At the centre of a gripper's magnetic piston, this piece collects flux from a ring of magnets and hands it to a fixed steel post, 12.5 mm across, which enters it from below by 6.3 mm with 0.4 mm of air all round. From its lower end at z = 0, a thin carrier plate with a 14.87 mm bore must be pressed on and located at z = 0.6 to 1.2, with a 16.4 mm relief below; the magnets have a 15 mm bore and stand from z = 1.2 to 14.7, and the piston's disc, with an 8 mm bore and an 8 x 1 O-ring, is drawn down to z = 17.2 by an M4 screw reaching 4.8 mm in. A bonded 11.8 x 1.5 mm rubber washer meets the post at z = 6.3 with up to 500 N, of which air on the disc gives 442 N; yearly need 3,000.

Flux calls for low-carbon steel, and 11SMnPb30 turns cleanly. The shank is 14.9 mm, which leaves 0.1 mm on the diameter for adhesive under the magnets. The same diameter gives the carrier plate 0.03 mm of interference, and a 16 mm collar, 0.6 mm high, stops the plate at its height.

The recess below is 13.3 mm across and 6.8 mm deep, so the post has its 0.4 mm of air inside a 0.8 mm wall. A 12 mm pocket, 1 mm deeper, holds the washer and leaves 0.5 mm of it proud, so rubber lands before steel.

On top, a 7.95 mm spigot centres the disc, which seats on its end. The flat end left between its chamfers is about 26 mm², so 442 N gives 17 MPa. The thread has 5 mm of full depth, and its drill point stops 1.7 mm above the pocket's floor.

The model, in CadQuery:

```python
"""Core. The inner pole of the piston. Origin: the middle of its lower end."""

import math
import cadquery as cq

PILOT = 0.05  # play of a spigot that centres, on the diameter
CLEAR = 0.1  # play of a piece that only drops in
WIDE_CLEAR = 0.2  # play of a soft piece, or of a stack of turned ones
FLUX_GAP = 0.8  # air between a moving and a fixed pole, on the diameter
END_GAP = 0.5  # metal stays this far from metal at both ends of the stroke
EDGE = 0.3  # lead-in chamfer, 45 degrees
DRILL_POINT = 140
TAP_LEAD = 1.5  # pitches that a bottoming tap (form E) goes past the full thread
TAP_RUNOUT = 1.5  # pitches of drilled hole under the tap's tip
PITCH = {3: 0.5, 4: 0.7, 5: 0.8}  # ISO metric coarse
POST_D = 12.5
POST_L = 6.8
DAMPER_T = 1.5
DAMPER_POCKET = DAMPER_T - END_GAP
CORE_DAMPER_D = 11.8
CORE_POCKET_D = CORE_DAMPER_D + WIDE_CLEAR
MAGNET_BORE = 15
MAGNET_L = 13.5
BOND = 0.1  # room for adhesive on each side of the magnets, on the diameter
CORE_D = MAGNET_BORE - BOND
CORE_COLLAR_D = 16
CORE_COLLAR_T = 0.6
CORE_RECESS_D = POST_D + FLUX_GAP
SPIGOT_D = 8
SPIGOT_L = 2.4  # the disc is screwed down on its end
PISTON_THREAD = 4
PISTON_THREAD_DEPTH = 5
PLATE_T = 0.6
PLATE_PILOT_L = 0.6
CORE_L = PLATE_T + PLATE_PILOT_L + MAGNET_L + CLEAR  # to the foot of the spigot


def point_length(d):
    return d / 2 / math.tan(math.radians(DRILL_POINT / 2))


def tapped_depth(thread, depth):
    return depth + TAP_LEAD * PITCH[thread]


def drilled_depth(thread, depth):
    return tapped_depth(thread, depth) + TAP_RUNOUT * PITCH[thread]


def tapped_hole(thread, depth, mouth):
    """A blind hole that runs down from z = 0: full thread to that depth, the tap's lead, its run-out, and a drill point."""
    r, core, tapped, drilled = thread / 2, (thread - PITCH[thread]) / 2, tapped_depth(thread, depth), drilled_depth(thread, depth)
    tip = drilled + point_length(2 * core)
    return (
        cq.Workplane("XZ")
        .polyline([(0, 0), (0, -tip), (core, -drilled), (core, -tapped), (r, -tapped), (r, -mouth), (r + mouth, 0)])
        .close()
        .revolve(360, (0, 0), (0, 1))
    )


top, floor = CORE_L + SPIGOT_L, POST_L + DAMPER_POCKET

# collar, body and spigot
core = (
    cq.Workplane("XY")
    .circle(CORE_COLLAR_D / 2)
    .extrude(CORE_COLLAR_T)
    .faces(">Z")
    .workplane()
    .circle(CORE_D / 2)
    .extrude(CORE_L - CORE_COLLAR_T)
    .faces(">Z")
    .edges()
    .chamfer(EDGE)
    .faces(">Z")
    .workplane()
    .circle((SPIGOT_D - PILOT) / 2)
    .extrude(SPIGOT_L)
    .faces(">Z")
    .edges()
    .chamfer(EDGE)
)

# recess for the post, with the damper's pocket in its floor
core = (
    core.faces("<Z")
    .workplane()
    .cboreHole(CORE_POCKET_D, CORE_RECESS_D, POST_L, floor)
    .faces("<Z")
    .edges(cq.selectors.RadiusNthSelector(0))
    .chamfer(EDGE)
    .edges(cq.selectors.BoxSelector((-1, -1, POST_L - 0.01), (1, 1, POST_L + 0.01)))
    .edges(cq.selectors.RadiusNthSelector(0))
    .chamfer(EDGE)
)

result = core.cut(tapped_hole(PISTON_THREAD, PISTON_THREAD_DEPTH, EDGE).translate((0, 0, top)))
```
